Inside a tractor's sheet-metal tower, the plate that steadies the steering column must be held at both ends. At each end there is a 3 mm steel flank, 98 mm deep from its front edge. The plate's rear face lies 19 mm ahead of that edge, and its M8 bolt runs fore and aft, 46 mm in from the flank's inner face. When someone hauls on the handlebar, the bolt passes up to 420 N in either direction. A spanner reaches it from the front only. The tower is humid but sheltered, and 120 are needed a year.

The bolt sits 46 mm from the only thing that can hold it, so this is a bending problem. An angle folded from S235 does it: one leg behind the plate, the other back along the flank, where it is welded.

The lever to the middle of the second leg is 43 mm, so 420 N gives 18 N m. In 6 mm plate, 32 mm wide, the modulus is 192 mm³ and the stress 94 MPa. In 4 mm it would be 217 MPa, close to yield.

Both legs are 62 mm long. Of the second, 43 mm lies on the flank for welding. The bend has an 8 mm inner radius. A 10.5 mm hole takes an M8 weld nut, because the bolt can be turned only from the front. The angle is symmetrical about its mid-height, so one blank serves both ends.

The model, in build123d:

```python
"""Hanger bracket. Welded to the flank, it holds the steering column's plate against a push or pull on the handlebar.
x runs inward from the flank's inner face, z backward from the plate's rear face; y = 0 is the bracket's mid-height."""

import math
from build123d import *

Y = Vector(0, 1, 0)
Z = Vector(0, 0, 1)
WALL = 6
BRACKET_H = 32
BRACKET_LEG = 62
BRACKET_HOLE = 46
WELD_NUT = {5: (9, 4, 7), 6: (10, 5, 8), 8: (14, 6.5, 10.5)}  # DIN 929: flats, height, hole in the sheet


def spot(at, way=Z, x=None):
    """The place at a point whose z axis points that way."""
    return Location(Plane(origin=Vector(at), x_dir=x, z_dir=Vector(way)))


def pierce(places, d, depth):
    """Holes that go in at each place, against its z axis."""
    with Locations(*places):
        Cylinder(d / 2, depth, align=(Align.CENTER, Align.CENTER, Align.MAX), mode=Mode.SUBTRACT)


def folded(thick, outward, *outlines, radius=None, gap=0.2, relief=0):  # seams are welded shut and ground flush, but drawn open
    """Sheet metal from its panels' outlines on the outer mould line; the first panel faces outward.
    Each further panel is a flange on the first earlier one that shares an edge; other shared edges are seams.
    relief: how far a bend stops short where it meets another."""
    radius = radius or thick
    panels = [[Vector(p) for p in outline] for outline in outlines]
    edges = lambda panel: list(zip(panel, panel[1:] + panel[:1]))
    normal = lambda panel: sum((a.cross(b) for a, b in edges(panel)), Vector()).normalized()

    def shared(one, other):
        for i, (a, b) in enumerate(edges(one)):
            way = (b - a).normalized()
            for j, (c, d) in enumerate(edges(other)):
                low, high = sorted(((c - a).dot(way), (d - a).dot(way)))
                if all((p - a).cross(way).length < 0.01 for p in (c, d)) and min(high, (b - a).length) - max(low, 0) > 1:
                    return i, j, (d - c).dot(way) > 0

    if normal(panels[0]).dot(Vector(outward)) < 0:
        panels[0].reverse()
    setback, bends = [[0] * len(panel) for panel in panels], []
    for k in range(1, len(panels)):
        neighbours = [n for n in range(k) if shared(panels[n], panels[k])]
        if shared(panels[neighbours[0]], panels[k])[2]:
            panels[k].reverse()
        for n in neighbours:
            i, j, _ = shared(panels[n], panels[k])
            up, turned_up = normal(panels[n]), normal(panels[k])
            a, b = edges(panels[n])[i]
            convex, angle = up.cross(turned_up).dot(b - a) > 0, up.get_angle(turned_up)
            slope = math.tan(math.radians(angle) / 2)
            setback[n][i] = setback[k][j] = (radius + thick * convex) * slope if n == neighbours[0] else thick * convex * slope + gap
            if n == neighbours[0]:
                bends.append((n, i, k, j, up, up.cross(turned_up).normalized(), angle, convex))
    flats, solids = [], []
    for panel, back in zip(panels, setback):
        up = normal(panel)
        inward = [up.cross((b - a).normalized()) for a, b in edges(panel)]
        cosines = [inward[i - 1].dot(inward[i]) for i in range(len(panel))]
        flats.append([p + (inward[i - 1] * (back[i - 1] - back[i] * c) + inward[i] * (back[i] - back[i - 1] * c)) / (1 - c * c) for i, (p, c) in enumerate(zip(panel, cosines))])
        solids.append(Solid.extrude(Face(Wire.make_polygon(flats[-1])), up * -thick))
    for n, i, k, j, up, way, angle, convex in bends:
        start = flats[n][i]
        ends = sorted((p - start).dot(way) for p in (*edges(flats[n])[i], *edges(flats[k])[j]))
        met = [p for other in bends if other[:2] != (n, i) for p in edges(panels[other[2]])[other[3]]]
        short = [relief * any((p - q).length < 0.01 for q in met) for p in sorted(edges(panels[k])[j], key=way.dot)]
        a, b = start + way * (ends[1] + short[0]), start + way * (ends[2] - short[1])
        section = Face(Wire.make_polygon([a, b, b - up * thick, a - up * thick]))
        solids.append(Solid.revolve(section, angle, Axis(a + up * (-radius - thick if convex else radius), way)))
    return solids[0].fuse(*solids[1:], tol=1e-5).clean()


def folded_strip(thick, outward, path, across, radius=None):
    """A strip folded along a path of points, reaching across from it."""
    ends = [(Vector(p), Vector(p) + Vector(across)) for p in path]
    return folded(thick, outward, *([a, b, d, c] for (a, b), (c, d) in zip(ends, ends[1:])), radius=radius)


with BuildPart() as bracket:
    add(folded_strip(WALL, -Z, [(x, -BRACKET_H / 2, z) for x, z in ((BRACKET_LEG, 0), (0, 0), (0, BRACKET_LEG))], Y * BRACKET_H, radius=8))
    pierce([spot((BRACKET_HOLE, 0, 0), -Z)], WELD_NUT[8][2], WALL)

result = bracket.part
```
